- Purpose: carry the heat of a power converter into the wall of a closed aluminium box.
- Datum: middle of the wall for x, underside of the box for height. The wall's inside is flat, between two corner bosses whose edges are at x ±60.1, from height 3.7 to 75.3. The part slides in from above.
- The wall has four M3 clearance holes at x ±56, heights 12 and 66, and is 3 mm thick.
- Converter: 61 x 58 mm base, 13 mm thick, centred at x −18, height 39. Four through holes for M3, at ±25.4 and ±24.1 from its centre.
- It loses 8 W at its full 200 W.
- A cable gland comes through the wall at x 43, height 14, with a nut 15 mm across flats.
- An earth lead needs an M3 thread near x 30, height 62.
- Dry inside. 1,000 pieces a year.

Eight watts is little, but the converter's base would warm one patch of a 3 mm wall. A plate of 6061, 118.5 x 64 mm, offers the wall about twice the converter's footprint. It is laser-cut and then drilled and tapped; paste on both faces fills the joints.

The width leaves 0.85 mm to each corner boss, so the plate slides in freely with the converter already on it. The outer corners are rounded by 3 mm.

Thickness follows from heat and threads. At 6 mm, sending half the heat 40 mm sideways costs about 2.5 K. It also gives the M3 screws real thread: an 18 mm screw through the 13 mm converter has 5 mm of hold. All nine holes are tapped right through, so no nuts are needed behind the plate.

A 20 mm wide notch, open at the bottom and ending at height 24, goes round the gland's nut. The plate stays bare, so the earth lead makes contact without scraping off a coating.

The model, in CadQuery:

```python
"""Heat spreader. y is the height in the box."""

import cadquery as cq

BOX = (142, 100, 79)
SPREADER, SPREADER_T, SPREADER_SCREWS = (118.5, 64), 6, [(x, z) for x in (-56, 56) for z in (12, 66)]  # 0.85 clear of each corner boss of the box, with thermal paste on both its faces
BRICK_AT = (-18, 39)
BRICK_SCREWS = (25.4, 24.1)
SUPPLY_GLAND = (43, 14)
SPREADER_BOND = (30, 62)
SIDES = (1, -1)

BRICK_HOLES = [(BRICK_AT[0] + a * BRICK_SCREWS[0], BRICK_AT[1] + b * BRICK_SCREWS[1]) for a in SIDES for b in SIDES]
SPREADER_HOLES = SPREADER_SCREWS + BRICK_HOLES + [SPREADER_BOND]

result = (
    cq.Workplane("XY")
    .pushPoints([(0, BOX[2] / 2)])
    .rect(*SPREADER)
    .extrude(SPREADER_T)
    .pushPoints([(SUPPLY_GLAND[0], SUPPLY_GLAND[1] - 10)])
    .slot2D(40, 20, 90)
    .cutBlind(SPREADER_T)
    .edges("|Z")
    .edges("<Y or >Y")
    .fillet(3)
    .faces(">Z")
    .workplane(origin=(0, 0, 0))
    .pushPoints(SPREADER_HOLES)
    .hole(3)
)
```
